On a take-out robot's slide, a slim air cylinder stands upright, rod down, and lifts an arm. This part holds the cylinder to the slide's upright plate.

Heights are from the shoulder on which the cylinder stands; the axis is 46 mm from the plate.
- Cylinder: 30 mm head, threaded nose M22 x 1.5, 22 long. Its nut is 27 across flats and 7 thick, and is tightened with a socket from below.
- The lower air port faces away from the plate, 8.5 mm up. The fitter must be able to turn the cylinder to aim it.
- Plate: M6 screws at heights -8 and 28, 13 mm to either side of the axis.
- An optional tube clip needs two M4 threads, 52 mm up on one side, 14 and 50 mm from the plate.
- Neighbours stand 33 mm from the axis on one side and 46 mm on the other.
- Load: 295 N along the axis; the 1.2 kg cylinder, 0.8 m tall, is shaken sideways at 14 m/s².
- 300 a year.

The cylinder has to be turned before it is clamped, so the nose goes through a plain 22.5 mm hole and a nut holds it. The mount is milled from a 6061 block, 52 x 67 x 90 mm.

The cylinder stands on a 12 mm web. With the 7 mm nut that uses 19 of the nose's 22 mm. Pockets 44 mm wide lie above and below the web, open at the front. The upper one lets the port's fitting out. The lower one leaves 6 mm round the nut's corners for the socket.

Behind the pockets, 24 mm of solid metal takes four M6 threads, 12 deep. Shaking gives 1.2 kg x 14 m/s² x 0.4 m, about 7 N m in the plane of the plate. The screws stand 22 mm from their common middle, so each takes about 80 N.

The side walls are 4 mm and rise to 70 mm above the shoulder to carry the tube clip. One clip thread goes right through the wall, which is enough for a clip.

The part in build123d (millimetres):

```python
"""Sub lift mount. The cylinder's shoulder is at z = 10, its axis at x = 60, y = 0, and the slide's plate at y = -46."""

import math
from collections import namedtuple
from build123d import *

def both(size, centre=0):
    return centre - size, centre + size


def grid(us, vs):
    return [(u, v) for u in us for v in vs]


PITCH = {3: 0.5, 4: 0.7, 5: 0.8, 6: 1, 8: 1.25, 10: 1.5, 16: 2}
Guide = namedtuple("Guide", "width height waist hole head sink top gap block_width length steel holes thread deep")
GUIDE_15 = Guide(15, 15, 11, 4.5, 7.5, 5.3, 28, 4.3, 34, 61.4, 39.4, grid(both(13), both(13)), 4, 5)
Barrel = namedtuple("Barrel", "bore tube cap cap_length nose nose_pitch rod dead hose")
BORE_25 = Barrel(25, 26.5, 30, 17, 22, 1.5, 10, 64, 6)  # ISO 6432
NOSE_PLAY_D = 0.5
Arm = namedtuple("Arm", "name y top stop barrel stroke seat kick kick_stroke lane clamp kick_links kick_end kick_ties lift_links ties")
SUB = Arm("sub", -327, 950, 641, BORE_25, 750, 10, (0, 100), 150, -293, -50, 18, 279, (-120,), 32, (117, 266, 273, 390, 397, 534, 682))
ARM_Y = 18
SLIDE_BACK = -ARM_Y - GUIDE_15.top
LIFT_X, BLOCK_Z, MOUNT_HALF, MOUNT_POCKET, MOUNT_WEB, MOUNT_SIDE_HOLES = 60, (-10, 80), 26, 22, 12, grid((-32, 4), (62,))
LIFT_MOUNT_SCREWS = grid(both(13, LIFT_X), (2, 38))
ADD = Mode.ADD
CUT = Mode.SUBTRACT


def across(axis, level):
    return {"X": Plane.YZ.offset(level), "Y": Plane.XZ.offset(-level), "Z": Plane.XY.offset(level)}[axis]


def oblong(us, vs, radius=0):
    return [(us[0], vs[0], radius), (us[1], vs[0], radius), (us[1], vs[1], radius), (us[0], vs[1], radius)]


def outline(corners):
    with BuildSketch() as sketch:
        with BuildLine():
            Polyline(*(corner[:2] for corner in corners), close=True)
        make_face()
        for radius in sorted({corner[2] for corner in corners if corner[2:] and corner[2]}):
            fillet([v for v in sketch.vertices() if any(c[2:] == (radius,) and math.dist(c[:2], (v.X, v.Y)) < 1e-4 for c in corners)], radius)
    return sketch.sketch


def prism(axis, corners, limits, mode=ADD):
    """An outline, extruded along an axis between two limits."""
    extrude(across(axis, sum(limits) / 2) * outline(corners), abs(limits[1] - limits[0]) / 2, both=True, mode=mode)


def rounds(axis, points, d, limits, mode=ADD):
    with Locations(across(axis, sum(limits) / 2)), Locations(*points):
        Cylinder(d / 2, abs(limits[1] - limits[0]), mode=mode)


def holes(axis, points, d, limits):
    rounds(axis, points, d, limits, CUT)


def tapped(axis, points, size, face, depth):
    """Blind threads from a face; the core hole goes three pitches deeper."""
    holes(axis, points, size, (face, face + depth))
    holes(axis, points, round(size - PITCH[size], 1), (face, face + depth + math.copysign(3 * PITCH[size], depth)))


arm = SUB

with BuildPart() as mount:
    prism("Z", oblong(both(MOUNT_HALF, LIFT_X), (SLIDE_BACK, 21)), BLOCK_Z)
    for limits in ((BLOCK_Z[0], arm.seat - MOUNT_WEB), (arm.seat, BLOCK_Z[1])):
        if limits[0] < limits[1]:
            prism("Z", oblong(both(MOUNT_POCKET, LIFT_X), (-MOUNT_POCKET, 40), 12), limits, CUT)
    holes("Z", [(LIFT_X, 0)], arm.barrel.nose + NOSE_PLAY_D, BLOCK_Z)
    tapped("X", MOUNT_SIDE_HOLES, 4, LIFT_X + MOUNT_HALF, -8)  # for an optional tube clip
    tapped("Y", LIFT_MOUNT_SCREWS, 6, SLIDE_BACK, 12)

result = mount.part
```
